- Two code-reading cameras share a robot's vertical centre line: one reads the floor, the other the underside of a shelf. This part holds both.
- Datum: the chassis deck, z 0, on the centre line.
- The deck has a 90 mm hole for the lower camera's view, and machined pads 19 across at x ±68, each tapped M5, 13 deep.
- Each camera: base 94 x 44 with two 4.5 mm holes 82 apart, 40 high with its ring light, 220 g.
- A lift shaft crosses from x -66 to -30, its underside at z 106.
- A cable duct runs along y -58.
- Braking at 1 m/s², floor joints, indoor dust.
- Quantity: 1,000 a year.

Height is what is scarce. Two cameras 40 high, back to back on one sheet, take 82 mm. With the sheet's top at z 60 the upper light ends at 100, 6 mm under the lift shaft, and the lower one ends 18 mm above the deck.

A hat of 2 mm sheet does this in one piece, laser cut and bent four times. The load is under half a kilogram. Pre-galvanised steel needs no further finish.

The legs stand 102 apart inside. That clears the 94 mm camera base by 4 at each end and straddles the 90 mm hole. The feet turn outward onto the pads, with one 5.5 hole each, where a driver reaches them from above as long as the lift shaft is not yet in. After that the shaft's edge is 2 mm from the rear screw's axis, and that screw needs a bent key.

The top has only two 4.5 holes, 82 apart. The same two screws pass through both cameras' bases and keep them on one line. A width of 60 carries the 44 mm bases and stays well clear of the duct.

The part in OpenSCAD (millimetres):

```openscad
// Camera bridge. Here z counts from the floor: the deck, the brief's z 0, lies at 46.

$fn = 96;

DECK_Z = 46;
CAMERA_PITCH = 82;
CAMERA_Z = 104;
BRIDGE_HALF = 52;
BRIDGE_SCREW_X = 68;
BRIDGE_W = 60;
SHEET = 2;
MID = SHEET / 2;
CLEAR_4 = 4.5;
CLEAR_5 = 5.5;
FOOT_END = BRIDGE_SCREW_X + 9;
eps = 0.01;

// Plain holes through the sheet, down from height z, at x and -x.
module bores(x, z, d) {
    for (sx = [1, -1])
        translate([sx * x, 0, z - SHEET - eps])
            cylinder(d = d, h = SHEET + 2 * eps);
}

// All that lies below the bent middle line, moved outward by shift.
// The top corners get radius top_r, the corners at the feet foot_r.
module below(shift, top_r, foot_r) {
    margin = 20;
    low = DECK_Z - margin;
    offset(r = top_r) offset(delta = -top_r)
        offset(r = -foot_r) offset(delta = foot_r)
            union() {
                translate([-FOOT_END - margin, low])
                    square([2 * (FOOT_END + margin), DECK_Z + MID + shift - low]);
                translate([-BRIDGE_HALF - shift, low])
                    square([2 * (BRIDGE_HALF + shift), CAMERA_Z + MID + shift - low]);
            }
}

// The section of a sheet bent square along a middle line, with an inside radius of one thickness.
module bent_section() {
    intersection() {
        difference() {
            below(MID, 2 * SHEET, SHEET);
            below(-MID, SHEET, 2 * SHEET);
        }
        translate([-FOOT_END, DECK_Z - 5])
            square([2 * FOOT_END, CAMERA_Z - DECK_Z + 15]);
    }
}

module bridge() {
    difference() {
        rotate([90, 0, 0])
            linear_extrude(height = BRIDGE_W, center = true)
                bent_section();
        bores(BRIDGE_SCREW_X, DECK_Z + SHEET, CLEAR_5);
        bores(CAMERA_PITCH / 2, CAMERA_Z + SHEET, CLEAR_4);
    }
}

bridge();
```
